- This is the thread by which a French press's filter is screwed to its plunger rod and taken off for washing.
- It is fixed for good in a stainless plate 0.76 mm thick, through a hexagonal hole 6.7 mm across flats. Datum: the plate's underside.
- Above the plate is a well 1.5 mm deep. The part must fill that depth and no more, as a screen lies across the top and is clamped there.
- Rod: M4 x 0.7, coming from above and ending 5 mm below the datum.
- The user turns the plate by its rim with up to 0.5 Nm, and the part must turn with it.
- Hot coffee, food contact, dishwasher. No welding is available.
- Yearly need: 500,000.

Without welding, the nut has to lock into the plate by its shape. A hexagonal tail, 6.5 mm across flats, passes through the hole and takes the torque. It is then staked into a head 8.5 mm across, wider than the hole's 7.7 mm corners. The head is 1.5 mm high, so it ends level with the well and presses on the screen.

Below the plate is a round body 9 mm across and 5 mm high. It holds seven turns of M4 thread and ends where the rod ends. Through tail and head the bore is opened to 4.4 mm, so the rod's thread passes freely there.

Stainless 304 suits the coffee and is ductile enough to stake. The blank is cold formed with its hollow tail and tapped. Stainless runs on stainless here, so the joint should be only finger-tight.

The model, in CadQuery:

```python
"""Hub. A nut whose hexagonal tail is staked over in the well of the cross plate."""

import math

import cadquery as cq

THREAD = 4
CROSS_T = 0.76
WELL_H = 1.5
HUB_D = 9
HUB_H = 5
HUB_AF = 6.5
HUB_HEAD = 8.5
HUB_RELIEF = 4.4
EDGE_BREAK = 0.4

tail = (
    cq.Workplane("XY")
    .polygon(6, HUB_AF / math.cos(math.pi / 6))
    .extrude(CROSS_T)
    .faces(">Z")
    .workplane()
    .circle(HUB_HEAD / 2)
    .extrude(WELL_H)
)

hub = (
    cq.Workplane("XY")
    .circle(HUB_D / 2)
    .extrude(-HUB_H)
    .faces("<Z")
    .edges()
    .chamfer(EDGE_BREAK)
    .union(tail)
    .faces(">Z")
    .workplane()
    .cboreHole(THREAD, HUB_RELIEF, CROSS_T + WELL_H)
)

result = hub
```
